Inside a robot's base a circuit board of 180 x 80 mm stands on a metal plate, and this part covers it and seals it from dust and oil mist. Measured from the board's middle, seven M12 sockets stand in a row 22 mm below it, 23 mm apart, with shoulders 27.8 mm above the plate, a captive O-ring on each shoulder, and threads of 12 mm diameter that reach 15 mm higher; the room on the plate is 125 mm to either side, 66 mm upward and 68 mm downward, and a 1 mm rubber gasket, squeezed to 0.8, lies beneath. The sockets' shells carry the screens of signal cables and must be earthed through this part, and 400 are needed a year.

Sealing and earthing both ask for a stiff metal box. At 400 a year a casting tool is hard to justify, so it is milled from aluminium plate: 226 x 124 mm and 30 mm high, inside the given room.

The pocket is 200 x 100 mm and 27 mm deep, which with the gasket brings the roof down exactly onto the sockets' shoulders. The roof is 3 mm thick, so 12 mm of each socket's thread stand out for a nut. Pocket corners of 25 mm radius suit a large cutter and still clear the board's corners by nearly 4 mm.

The walls are 12 and 13 mm thick, wide enough for the gasket and for six 4.5 mm screw holes within it: four in the corners and one midway along each long side, where the rim would otherwise lift. The box is left bare, because paint or anodising would insulate the sockets' shells. The gasket parts its rim from the plate, so the six steel screws, threaded into the plate, carry the earth.

CAD program (OpenSCAD, mm):

```openscad
// Board box. The origin lies under the board's middle, on the box's open rim: 0.8 above the plate, on the squeezed gasket. z points to the roof.

$fn = 96;

BOARD_SOCKETS = [for (k = [-3:3]) [23 * k, -22]];  // six resolvers and the data lead
SOCKET_D = 12.5;

// the sealed box over the board
BOX_SIZE = [226, 124];
BOX_CORNER = 16;
BOX_ROOM = [200, 100];
ROOM_CORNER = 25;
BOX_H = 30;
BOX_WALL = 3;

CLEARANCE = 4.5;  // M4
eps = 0.01;

function corners_of(w, h, x = 0, y = 0) =
    [for (c = [[1, 1], [-1, 1], [-1, -1], [1, -1]]) [x + c[0] * w / 2, y + c[1] * h / 2]];

BOX_BOLTS = concat(corners_of(202, 100), [[0, 56], [0, -56]]);

// A rectangle with round corners, extruded upwards.
module slab(size, radius, height) {
    linear_extrude(height)
        offset(r = radius)
            square([size[0] - 2 * radius, size[1] - 2 * radius], center = true);
}

// Drilled holes from z = low to z = high, open at both ends.
module holes(spots, d, low, high) {
    for (p = spots)
        translate([p[0], p[1], low - eps])
            cylinder(d = d, h = high - low + 2 * eps);
}

module board_box() {
    difference() {
        slab(BOX_SIZE, BOX_CORNER, BOX_H);

        // room
        translate([0, 0, -1])
            slab(BOX_ROOM, ROOM_CORNER, BOX_H - BOX_WALL + 1);

        // sockets
        holes(BOARD_SOCKETS, SOCKET_D, BOX_H - BOX_WALL, BOX_H);

        // bolts
        holes(BOX_BOLTS, CLEARANCE, 0, BOX_H);
    }
}

board_box();
```
